- The rollers of a crossed roller bearing enter through a radial hole of 5.5 mm in its outer ring. This part closes the hole and carries the roller track across it.
- Radii from the bearing's axis: the ring's bore is at 35.5 mm, its outside at 45 mm. Nothing may stand beyond the outside, which is a fitted pilot.
- Track: 90° groove for rollers of 3.5 mm on a 70 mm circle, centred on the hole.
- The ring is solid on both sides of the hole, and its rear face, 8.75 mm from the hole's axis, can be reached before final assembly.
- A passing roller presses with up to 331 N at 45°, which pushes outward with 234 N.
- It must come out again for service, and can only be reached from outside.
- One per bearing, 6,000 a year.

Rollers run over this piece, so it is bearing steel like a track: 100Cr6, turned, hardened, then ground. Any step at the hole's edge would knock each roller, so the notch is ground flush while the plug sits pinned in its own ring. The two stay a pair.

The body is 5.494 mm in diameter, a close sliding fit, and ends 0.15 mm below the ring's outside.

A 3 mm cross pin, 40.5 mm from the bearing's axis, holds it both outward and in angle. In double shear it sees 234 / (2 x 7.07) = 17 MPa. About 1.4 mm of steel remains between pin hole and notch.

A slot 1 mm wide in the outer end turns the notch in line with the track. An M2.5 thread there draws the plug out. It is 2.8 mm deep and ends just short of the pin hole; the tap drill runs on into it.

CAD program (build123d, mm):

```python
"""Loading plug. Lies along x. Its notch is a part of the outer ring's track, ground flush with it, so its origin is the track's centre."""

from math import radians, sqrt, tan
from build123d import *

SMALL_EDGE = 0.15
PILOT_PLAY = 0.006
DRILL_POINT = 140
OUTER_D = 90
TRACK_D = 70
TRACK_GAP = 1
ROLLER_D = 3.5
TRACK_HALF = ROLLER_D / sqrt(2)
OUTER_LAND = TRACK_D + TRACK_GAP
RELIEF_W, RELIEF_DEPTH = 0.8, 0.1  # grinding relief and grease channel at the root of each groove
PLUG_D = 5.5
PLUG_SUNK = 0.15
PLUG_RELIEF_W = 1
SLOT_W, SLOT_DEPTH, PULL_M, PULL_THREAD, PULL_DEPTH = 1, 0.5, 2.5, 2.8, 3.8  # the plug is turned by its slot, and held and drawn by its thread like a hard ISO 8735 dowel
PIN_D = 3
PIN_CIRCLE = 81
PLUG_BODY, PLUG_END = PLUG_D - PILOT_PLAY, OUTER_D / 2 - PLUG_SUNK
PITCHES = {2.5: 0.45, 3: 0.5, 4: 0.7}  # ISO 261 coarse
UP = (Align.CENTER, Align.CENTER, Align.MIN)


def point_length(d):
    return d / 2 / tan(radians(DRILL_POINT / 2))


def blind_hole(d, depth):
    """A drilled hole along the place's z axis, with the drill's point."""
    Cylinder(d / 2, depth, align=UP, mode=Mode.SUBTRACT)
    with Locations((0, 0, depth)):
        Cone(d / 2, 0, point_length(d), align=UP, mode=Mode.SUBTRACT)


def roller_groove(z, side, relief=RELIEF_W):
    """Section of the 90 degree track, with the relief of the outer (side 1) or inner ring (-1)."""
    with BuildSketch(Plane.XZ, mode=Mode.PRIVATE) as groove:
        with Locations((TRACK_D / 2, z)):
            Rectangle(ROLLER_D, ROLLER_D, rotation=45)
        with Locations((TRACK_D / 2 + side * RELIEF_DEPTH, z)):
            Rectangle(2 * TRACK_HALF, relief)
    return groove.sketch


with BuildPart() as plug:
    with BuildSketch(Plane.YZ.offset(OUTER_LAND / 2)):
        Circle(PLUG_BODY / 2)
    extrude(amount=PLUG_END - OUTER_LAND / 2)
    chamfer(plug.edges().filter_by(GeomType.CIRCLE), SMALL_EDGE)
    revolve(roller_groove(0, 1, PLUG_RELIEF_W).rotate(Axis.Z, 180), Axis.Z, mode=Mode.SUBTRACT)
    with Locations((PIN_CIRCLE / 2, 0)):
        Hole(PIN_D / 2)
    with Locations(Location((PLUG_END, 0, 0), (0, -90, 0))):
        Box(PLUG_D, SLOT_W, SLOT_DEPTH, align=UP, mode=Mode.SUBTRACT)
        Cylinder(PULL_M / 2, PULL_THREAD, align=UP, mode=Mode.SUBTRACT)
        blind_hole(PULL_M - PITCHES[PULL_M], PULL_DEPTH)

result = plug.part
```
